Job: the pin that locks a turntable in an artificial leg, and frees it when the wearer pushes a button 4 mm inward.

All radii are from the turntable's axis; the pin lies radially. The turning disc has a rim from radius 17 to 20.3 mm, reaching from 0.6 mm below the pin's axis to 6 mm above it, with one notch for an 8 mm pin. The rim runs in a groove in the fixed body, whose floor lies 0.6 mm below the pin's axis. The body has an 8 mm reamed hole, open to a pocket in the centre; keep outside radius 16 mm when locked. In the pocket stands a pyramid as high as the pin's axis, with one corner toward the pin: at radius 10 mm when upright, and at 13.8 mm when tilted 7 degrees that way, which the pocket allows. Tilted, that corner lies 2.5 mm below the pin's axis, and the chamfer over it ends at radius 12.9 mm, 1.3 mm below the axis. Outside the body, a plastic cover has an 8.4 mm channel with a flat roof 2.7 mm above the pin's axis. It ends at radius 28 mm in a wall with a 4.4 mm hole. Beyond that wall a spring pushes the button outward. The button has a 4 mm hole from radius 37 to 42 mm.

The lock must hold 35 N m. 150 a year.

One pin has to block the rim in one position and let it pass 4 mm further in. So it is solid at the tip and has a gate behind it.

It is turned from stainless 303, 7.95 mm across from radius 16.2 to 28 mm, where its shoulder stops against the cover's wall. A 4.04 mm knurled stem runs on to 40.5 mm and presses into the button.

The gate is milled from radius 20 to 25 mm, down to 1 mm below the axis. Pushed in, it spans 16 to 21 mm and passes 0.4 mm under the rim. A flat 2.5 mm above the axis runs under the channel's roof and keeps the gate upward.

Locked, the pin meets the rim over 3 mm of length. 35 N m at 18.5 mm is 1.9 kN; it shears the pin lengthwise over 3.2 x 7.9 mm, which gives 75 MPa; 303 yields in shear at about 110 MPa or more.

Pushed in, the tip reaches radius 12.2 mm. That clears the upright pyramid, but one tilted 7 degrees toward the pin would stop a square-ended tip 1.6 mm short, and the disc would stay locked. So the lower half of the tip has a 45 degree bevel, milled from the axis at the end face down and back. Pushed in, the bevel is at radius 13.5 mm where the chamfer ends and at 14.7 mm by the corner, so it clears the tilted pyramid by 0.6 mm. It takes 0.6 mm off the shear length, which the stress above allows for.

CAD program (FreeCAD, mm):

```python
"""Lock pin, stood upright: z is the radius from the turntable's axis, and y points up in the leg."""

import FreeCAD as App
import Part
from FreeCAD import Vector

RUN = 0.05  # running clearance, off the shaft
PRESS = 0.04
ROTOR_LOW = 9.4
LOCK_Z = 10
LOCK_D = 8
LOCK_TIP = 16.2
LOCK_STOP = 28
LOCK_STEM = 4
LOCK_END = 40.5
LOCK_R, STEM_PRESS = (LOCK_D - RUN) / 2, (LOCK_STEM + PRESS) / 2
LOCK_PIN = [(0, LOCK_TIP), (LOCK_R - 0.3, LOCK_TIP), (LOCK_R, LOCK_TIP + 0.3), (LOCK_R, LOCK_STOP), (STEM_PRESS, LOCK_STOP),
            (STEM_PRESS, LOCK_END - 0.3), (1.7, LOCK_END), (0, LOCK_END)]
LOCK_GATE, GATE_FLOOR, LOCK_FLAT = (20, 25), ROTOR_LOW - LOCK_Z - 0.4, 2.5


def outline(points):
    """A face from a closed outline of 3D points."""
    return Part.Face(Part.makePolygon(points + points[:1]))


pin = outline([Vector(r, 0, z) for r, z in LOCK_PIN]).revolve(Vector(0, 0, 0), Vector(0, 0, 1), 360)
for floor, end in ((GATE_FLOOR, LOCK_GATE[1]), (LOCK_FLAT, LOCK_STOP)):
    pin = pin.cut(Part.makeBox(2 * LOCK_D, LOCK_D - floor, end - LOCK_GATE[0], Vector(-LOCK_D, floor, LOCK_GATE[0])))
# Pushed in, the bevel under the tip clears a tilted pyramid
bevel = [(-LOCK_D, LOCK_TIP - 1), (1, LOCK_TIP - 1), (-LOCK_D, LOCK_TIP + LOCK_D)]
pin = pin.cut(outline([Vector(-LOCK_D, y, z) for y, z in bevel]).extrude(Vector(2 * LOCK_D, 0, 0)))

result = pin
Part.show(result)
```
